A compact indoor robot runs on two driven wheels, and this part is the tread of each. It sits on a steel rim 134 mm across and 40 mm wide, with a knurled rib round the middle, 16 mm wide and 2 mm high; the axle's height fixes the rolling diameter at 150 mm. Each wheel carries up to 1.7 kN at up to 2 m/s, passes 40 N m at peak, climbs 3 mm sills and scrubs sideways when the robot turns on the spot, on dry, level floors. There is 20 mm free beyond each face of the rim, and we need 800 a year.

The tread must grip, roll easily and stay on the rim when the robot turns on the spot. TPU does this without a separate band or fastener: it is injected over the finished hub, which lies in the mould as an insert.

The two diameters leave 8 mm of tyre, and 6 mm over the rib. The tyre fills the space round the rib, so side forces push against a step as well as on the bond. Drive force hardly loads that bond: 40 N m at 67 mm radius is 600 N, spread over some 16,800 mm², or 0.04 MPa.

The tread is as wide as the rim, 40 mm, so the rim supports all of it. Its edges are rounded by 4 mm, which leaves 32 mm flat and no sharp corner to tear on a sill. The mould parts in the middle of the tread, and a pin in the hub's bore keeps the tread true to the axle.

CAD program (build123d, mm):

```python
"""Tyre. z runs out along the axle from the robot's middle, so the tread's middle lies at z = 230."""

from build123d import *

WHEEL_D, WHEEL_W, TRACK, TYRE_T = 150, 40, 460, 8
HUB_D = WHEEL_D - 2 * TYRE_T
HUB_RIB_W, HUB_RIB_H = 16, 2  # knurled; locks the tyre

with BuildPart() as tyre:
    with Locations((0, 0, TRACK / 2)):
        Cylinder(WHEEL_D / 2, WHEEL_W)
        fillet(tyre.edges().filter_by(GeomType.CIRCLE), 4)
        Cylinder(HUB_D / 2, WHEEL_W, mode=Mode.SUBTRACT)
        Cylinder(HUB_D / 2 + HUB_RIB_H, HUB_RIB_W, mode=Mode.SUBTRACT)

result = tyre.part
```
